Cables leave a robot's lower arm on the elbow axis and must return into the elbow casing, which swings round that axis. The part turns with the casing.

Positions in mm, forward and up from the elbow axis; distances outward from the casing's seat.
- Seat: opening of 82 at (138, 145); three M6 threads on a 124 circle round it, at 0°, 75° and 150°.
- Beside the seat, the arm's end turns within a radius of 146 round the axis, up to 116 outward. Stay clear of it.
- A felt ring 82/94, 5 thick, on that end runs against this part, squeezed to 4.
- A cover closes the outer side, 128 outward, with M5 screws at (−30, −32), (23, 88), (87, 28), (126, 187), (175, 121).
- M5 thread for a cable clip at (92, 75.5).
- Bundle of 14; chips and dust; 1,500 a year.

The way back has to go round the end of the arm, so it takes the shape of a hollow leg with a plate on top. Sand casting in A356 makes that in one piece, with a core through the leg.

The leg is about 102 mm across at the plate and tapers to 96 mm at the seat, with walls near 7 mm. It stands 200 mm from the elbow axis, so its near side lies at a radius of 152 mm at the seat and of 149 mm where the arm ends, 116 mm out. That clears the 146 mm that the arm sweeps by 3 mm.

The plate's inner side is 120 mm out, which squeezes the felt ring to 4 mm. The plate is 8 mm thick and has a 76 mm hole on the axis, so the ring, 41 to 47 mm from the axis, runs on solid metal. The plate also carries the M5 threads. At (−30, −32), where the brief puts one of them, it would go right through the plate 44 mm from the axis, in the middle of the ring's track. The felt would rub there over a 5 mm hole and the end of the cover's screw, which comes level with the surface. A blind thread would keep the place, but 1.5 mm of floor and 2.4 mm for the drill's point and the tap's lead leave it only 4 mm deep, too little in cast aluminium.

So this screw stands 52 mm from the axis, at (−36, −38), in an ear of 8 mm radius, and its thread clears the ring by 2.5 mm. That departs from the brief, and the cover fits only when its own hole moves too. Its designer is asked to put it at (−36, −38), in an ear of the same radius that rises 27 mm to the screw's head.

Three ears at the leg's foot take the M6 screws, 10 mm thick under the heads. They stand out 25 mm at the narrow end of the taper and would lock the pattern in the sand, so outside cores form the side under the heads. Both joint faces are milled.

The part in build123d (millimetres):

```python
"""Elbow duct. x runs forward and z up from the elbow axis; the casing's seat lies at y = -135, and outward is -y."""

import math
from collections import namedtuple
from functools import cache
from typing import NamedTuple
from build123d import *

X = Vector(1, 0, 0)
Y = Vector(0, 1, 0)
CUT = Mode.SUBTRACT
DRILL_POINT = 140


def point(way, level, across=(0, 0)):
    """The point at that level on an axis; across gives the other two coordinates, in x, y, z order."""
    a, b = across
    return Vector(level, a, b) if way.X else Vector(a, level, b) if way.Y else Vector(a, b, level)


def frame(way, level, across=(0, 0), x=None, turn=0):
    """The place of a piece whose own z points that way."""
    x = (Y if way.X else X) if x is None else x
    return Location(Plane(point(way, level, across), x_dir=x, z_dir=way)) * Rot(0, 0, turn)


def polar(radius, angle, centre=(0, 0)):
    return centre[0] + radius * math.cos(math.radians(angle)), centre[1] + radius * math.sin(math.radians(angle))


def circle(d, angles, start=0, centre=(0, 0)):
    """A bolt circle: a number of even places, or a list of angles."""
    angles = [k * 360 / angles for k in range(angles)] if isinstance(angles, int) else angles
    return [polar(d / 2, start + a, centre) for a in angles]


def carried(place, p):
    return (place * Pos(Vector(p))).position


def pointed(place, way):
    return carried(place, way) - place.position


class Holes(NamedTuple):
    """Holes entered at points on a face that looks along way. kind: drill, tap, ream, pin (reamed to its floor in a jig) or flat (a spot face)."""
    way: Vector
    points: list
    d: float
    depth: float
    kind: str = "drill"
    tip: float = DRILL_POINT

    def within(self, place):
        back = place.inverse()
        return self._replace(way=pointed(back, self.way), points=[carried(back, p) for p in self.points])


LEAD_IN = (0.6, 0.6)
Seat = namedtuple("Seat", "way level across d depth cored lead", defaults=[LEAD_IN])  # a bored seat with a lead-in, opened from the cored size
Faced = namedtuple("Faced", "way level")  # all of a casting that lies at this level is milled flat
PIPE = 13.16  # ISO 228 G1/4
PITCH = {3: 0.5, 4: 0.7, 5: 0.8, 6: 1, 8: 1.25, 10: 1.5, 12: 1.75, 16: 2, PIPE: 1.337}  # ISO 261 coarse
CLEARANCE = {3: 3.4, 4: 4.5, 5: 5.5, 6: 6.6, 8: 9, 10: 11, 12: 13.5, 16: 18}  # ISO 273
HEAD = {3: 5.5, 4: 7, 5: 8.5, 6: 10, 8: 13, 10: 16, 12: 18, 16: 24}  # ISO 4762


class Bolts(NamedTuple):
    """Cap screws whose heads look along way; their threads begin at level, grip below the heads."""
    way: Vector
    level: float
    spots: list
    m: int
    length: int
    grip: float

    def at(self, lift):
        return [point(self.way, self.level, s) + self.way * lift for s in self.spots]

    def tapped(self, depth=None):
        return Holes(self.way, self.at(0), self.m, depth or self.length - self.grip + 2 * PITCH[self.m], "tap")

    def clear(self, depth=None):
        return Holes(self.way, self.at(self.grip), CLEARANCE[self.m], depth or self.grip)

    def clear_from_joint(self):
        return Holes(-self.way, self.at(0), CLEARANCE[self.m], self.grip + 1)

    def spot_faces(self, depth, d=None):
        return Holes(self.way, self.at(self.grip + depth), d or HEAD[self.m] + 2, depth, "flat")


DRAFT = 1.5
CLIP_TAB = 2
CLIP_REACH = 7.5
ARM_BUNDLE_D = 14
CLIP_SPACER = 10
DUCT_T = 8
CABLE_WAY = 68
LEG_AT, LEG_D, LEG_Y, EAR_D = (138, 145), 102, (-135, -255, -304), 22
LEG_BOLTS = Bolts(-Y, LEG_Y[0], circle(124, [0, 75, 150], centre=LEG_AT), 6, 20, 10)
LEG_ANGLE = math.degrees(math.atan2(LEG_AT[1], LEG_AT[0]))
COVER_EAR_R = 8  # round the cover's first screw, which stands outside the felt ring's track
ELBOW_COVER_BOLTS = Bolts(-Y, LEG_Y[1] - DUCT_T, [polar(-52, LEG_ANGLE), polar(44, LEG_ANGLE + 60, LEG_AT), polar(44, LEG_ANGLE - 80, LEG_AT),
                                                   *circle(88, 2, LEG_ANGLE + 90, polar(80, LEG_ANGLE))], 5, 35, 27)


def revolved(profile, place=Location(), rounds=()):
    """A solid of revolution from (diameter, height) corners; rounds: (corner number, radius)."""
    with BuildPart() as part:
        with BuildSketch(Plane.XZ) as half:
            Polygon(*[(d / 2, z) for d, z in profile], align=None)
            for k, radius in rounds:
                fillet(half.vertices().sort_by_distance((profile[k][0] / 2, profile[k][1], 0))[0], radius)
        revolve(axis=Axis.Z)
    return part.part.moved(place)


def rod(way, d, start, end, across=(0, 0)):
    a, b = point(way, start, across), point(way, end, across)
    return Solid.make_cylinder(d / 2, (b - a).length, Plane(a, z_dir=b - a))


def boss(way, d, start, end, across=(0, 0)):
    """A round boss, d across at its end, with draft."""
    a, b = point(way, start, across), point(way, end, across)
    return Solid.make_cone(d / 2 + (b - a).length * math.tan(math.radians(DRAFT)), d / 2, (b - a).length, Plane(a, z_dir=b - a))


def prism(sketch, way, start, end, draft=0, crown=0):
    """A sketch, drawn in the other two coordinates, extruded along an axis; crown rounds its far edge."""
    plane = Plane.YZ.offset(start) if way.X else Plane.XZ.offset(-start) if way.Y else Plane.XY.offset(start)
    run = point(way, end) - point(way, start)
    with BuildPart() as part:
        with BuildSketch(plane):
            add(sketch)
        extrude(amount=run.dot(plane.z_dir))
        if draft:
            sides = [f for f in part.faces() if abs(f.normal_at().dot(way)) < 0.5]
            add(part.solid().draft(sides, Plane(point(way, start), z_dir=run), draft), mode=Mode.REPLACE)
        if crown:
            fillet(part.faces().sort_by(Axis((0, 0, 0), run))[-1].outer_wire().edges(), crown)
    return part.part


def link(a, ra, b, rb):
    """Two circles and their common tangents."""
    way = math.degrees(math.atan2(b[1] - a[1], b[0] - a[0]))
    side = math.degrees(math.acos((ra - rb) / math.dist(a, b)))
    with BuildSketch() as sketch:
        with BuildLine():
            ThreePointArc(polar(ra, way + side, a), polar(-ra, way, a), polar(ra, way - side, a))
            Line(polar(ra, way - side, a), polar(rb, way - side, b))
            ThreePointArc(polar(rb, way - side, b), polar(rb, way, b), polar(rb, way + side, b))
            Line(polar(rb, way + side, b), polar(ra, way + side, a))
        make_face()
    return sketch.sketch


def drilled(feature):
    """Diameter and depth of the drill that goes ahead of a tap or reamer."""
    if feature.kind == "tap":
        return round(feature.d - PITCH[feature.d] + 0.001, 1), feature.depth + 2 * PITCH[feature.d]
    return (round(20 * feature.d) / 20 - 0.2, feature.depth + (feature.kind == "ream")) if feature.kind in ("ream", "pin") else (feature.d, feature.depth)


def machine(*features):
    """Cuts holes and seats into the piece being built."""
    for f in features:
        if isinstance(f, Holes):
            d, depth = drilled(f)
            tip = 0 if f.kind == "flat" else d / 2 / math.tan(math.radians(f.tip / 2))
            pilot = [(d, -f.depth), (d, -depth)] if depth > f.depth else []
            tool = revolved([(0, 0), (f.d, 0), (f.d, -f.depth), *pilot, (0, -depth - tip)])
            add([tool.moved(Location(Plane(p, z_dir=f.way))) for p in f.points], mode=CUT)
        elif isinstance(f, Seat):
            add(revolved([(0, 0), (f.d + 2 * f.lead[0], 0), (f.d, -f.lead[1]), (f.d, -f.depth), (0, -f.depth)], frame(f.way, f.level, f.across)), mode=CUT)


def elbow_outline(inset=0):
    return link((0, 0), LEG_D / 2 - inset, LEG_AT, LEG_D / 2 + 1 - inset)


@cache
def elbow_duct_skin():
    with BuildPart() as skin:
        add(prism(elbow_outline(), Y, ELBOW_COVER_BOLTS.level, LEG_Y[1], DRAFT))
        add(prism(link((0, 0), 44, ELBOW_COVER_BOLTS.spots[0], COVER_EAR_R), Y, ELBOW_COVER_BOLTS.level, LEG_Y[1], DRAFT))
        add(boss(Y, LEG_D - 6, LEG_Y[1] - 1, LEG_Y[0], LEG_AT))
        add([prism(link(LEG_AT, 24, spot, EAR_D / 2), Y, LEG_Y[0] - LEG_BOLTS.grip - 1, LEG_Y[0]) for spot in LEG_BOLTS.spots])
    return skin.part


@cache
def elbow_duct_room():
    joint = ELBOW_COVER_BOLTS.level
    with BuildPart() as room:
        add(revolved([(0, joint - 5), (CABLE_WAY + 6, joint - 5), (CABLE_WAY + 6, joint + 16), (LEG_D - 14, joint + 26), (LEG_D - 20, LEG_Y[0] + 5), (0, LEG_Y[0] + 5)], frame(Y, 0, LEG_AT)))
        add(rod(Y, CABLE_WAY + 8, joint - 5, LEG_Y[1] + 5))
    return room.part


ELBOW_CLIP = Bolts(-Y, ELBOW_COVER_BOLTS.level, [polar(ARM_BUNDLE_D / 2 + CLIP_REACH, LEG_ANGLE - 90, polar(118, LEG_ANGLE))], 5, 20, CLIP_TAB + CLIP_SPACER)
ELBOW_DUCT_CUTS = [Faced(-Y, ELBOW_COVER_BOLTS.level), ELBOW_COVER_BOLTS.tapped(DUCT_T + 2), ELBOW_CLIP.tapped(DUCT_T + 2), LEG_BOLTS.spot_faces(2), Faced(Y, LEG_Y[0]), LEG_BOLTS.clear_from_joint()]

with BuildPart() as duct:
    add(elbow_duct_skin())
    add(elbow_duct_room(), mode=CUT)
    machine(*ELBOW_DUCT_CUTS)

result = duct.part
```
